A spraying drone's tank, with its batteries on top, hangs between four round legs, 20 mm thick, that lean 20 degrees inward, and needs a fitting on each leg to hang from. Taking the leg's axis at the fitting's height as datum, the tank's flat seat lies 24 mm lower and its upright M5 bolt, which comes from below, 20 mm inboard; the fitting must slide on the bare leg until the tank has set its place, then be fixed. Tank, liquid and batteries weigh about 17.5 kg, and landings triple that. A fifth fitting, turned round its leg, holds the main power socket by the same bolt size, so 15,000 are needed a year, for use in crop chemicals.

Each fitting carries 17.5 x 9.81 / 4 = 43 N, or 129 N on a hard landing. A slit collar fits the need to slide first and grip later. It is 26 mm long and 27 mm across, with a 20.1 mm bore, and an M3 bolt pinches it on the outboard side. At about 1 kN in the bolt and a friction of 0.2, it holds some 400 N along the leg.

The lug is a 14 mm square block inboard, joined to the collar by an upright web. A window right through it takes an M5 lock nut from the side and stops it turning. A regular M5 lock nut (ISO 7040) can be 6.8 mm high, up to 0.3 mm too tall for a 6.5 mm window. The window is therefore 7.2 mm high, which leaves 2.3 mm of plastic above it. The nut rests on 4 mm of plastic.

Glass-filled nylon suits the load and the chemicals. The mould parts along the middle, which also frees window and pinch hole, and a slide forms bore and slit. The lug's hole is at 20 degrees to that slide, so it is drilled.

The part in CadQuery (millimetres):

```python
"""Leg clamp. A pinch collar on the leg, with a lug inboard whose captive nut takes an upright M5 bolt from below."""

import math
import cadquery as cq

M3_CLEAR = 3.4
M5_CLEAR = 5.5
SLIT = 2  # of pinch clamps
SKID_X = 266
SKID_Z = 15
LEG_D = 20
LEG_LEAN = 20
LEG_BORE, FITTING_D = LEG_D + 0.1, 27
EAR_OFFSET, EAR_D, EAR_HALF = 17, 9, 5.5
CLAMP_Z = 262
CLAMP_L = 26
LUG_H, LUG_FLOOR = 13.5, 4
EAR_X = 156
EAR_TOP = 238


def inset(points, by):
    """An anticlockwise polygon with its edges moved inward."""
    lines = []
    for (ax, ay), (bx, by_) in zip(points, [*points[1:], points[0]]):
        length = math.hypot(bx - ax, by_ - ay)
        nx, ny = (ay - by_) / length, (bx - ax) / length
        lines.append((nx, ny, nx * ax + ny * ay + by))
    corners = []
    for (mx, my, c), (nx, ny, d) in zip([lines[-1], *lines], lines):
        cross = mx * ny - my * nx
        corners.append(((c * ny - d * my) / cross, (d * mx - c * nx) / cross))
    return corners


def stack(points, half, by, plane):
    """Lofts a polygon to both sides of the plane, inset at its ends: drafted walls."""
    ends = inset(points, by)
    return (
        cq.Workplane(plane)
        .workplane(offset=-half)
        .polyline(ends).close()
        .workplane(offset=half)
        .polyline(points).close()
        .workplane(offset=half)
        .polyline(ends).close()
        .loft(ruled=True)
    )


def oblong(x0, x1, y0, y1):
    return [(x0, y0), (x1, y0), (x1, y1), (x0, y1)]


def both_sides(half):
    """A polygon from its +x half, which is listed toward +y."""
    return [*half, *[(-x, y) for x, y in reversed(half)]]


lean = math.radians(LEG_LEAN)

# where the tank hangs on a clamp
LUG_X = EAR_X - (SKID_X - (CLAMP_Z - SKID_Z) * math.tan(lean))
LUG_Z = EAR_TOP - CLAMP_Z

leg = cq.Plane(
    origin=(0, 0, 0),
    xDir=(math.cos(lean), 0, math.sin(lean)),
    normal=(-math.sin(lean), 0, math.cos(lean)),
)
lug = cq.Plane.named("XZ", origin=(LUG_X, 0, LUG_Z))

collar = (
    cq.Workplane(leg)
    .workplane(offset=-CLAMP_L / 2)
    .circle(FITTING_D / 2)
    .extrude(CLAMP_L)
    .edges("%CIRCLE")
    .chamfer(1)
)

ear_r = (EAR_D + 3) / 2
pinch_ear = (
    cq.Workplane(leg)
    .center(EAR_OFFSET, 0)
    .polyline([(0, -EAR_HALF), (ear_r - 0.2, -EAR_HALF), (ear_r, 0), (ear_r - 0.2, EAR_HALF), (0, EAR_HALF)])
    .close()
    .revolve(360, (0, 0), (0, 1))
)

lug_body = stack(both_sides([(7, 0), (7, LUG_H - 2), (5, LUG_H)]), 7, 0.08, lug)
web = stack(
    [(LUG_X + 5, LUG_Z + 2), (-10, LUG_Z + 2), (-7, -15), (-14, 6), (LUG_X + 5, 2)],
    2.2,
    0.1,
    cq.Plane.named("XZ"),
)

bore = cq.Workplane(leg).workplane(offset=-CLAMP_L).circle(LEG_BORE / 2).extrude(2 * CLAMP_L)
slit = cq.Workplane(leg).box(30, SLIT, 2 * CLAMP_L, centered=(False, True, True))
pinch_hole = (
    cq.Workplane("XZ", origin=(EAR_OFFSET * math.cos(lean), EAR_HALF, EAR_OFFSET * math.sin(lean)))
    .circle(M3_CLEAR / 2)
    .extrude(2 * EAR_HALF)
)
nut_slot = stack(oblong(-4.1, 4.1, LUG_FLOOR, LUG_H - 2.3), 7, -0.08, lug)  # for an M5 lock nut, up to 6.8 high
bolt_hole = cq.Workplane("XY", origin=(LUG_X, 0, LUG_Z)).circle(M5_CLEAR / 2).extrude(LUG_H)

result = (
    collar
    .union(pinch_ear)
    .union(lug_body)
    .union(web)
    .cut(bore)
    .cut(slit)
    .cut(pinch_hole)
    .cut(nut_slot)
    .cut(bolt_hole)
)
```
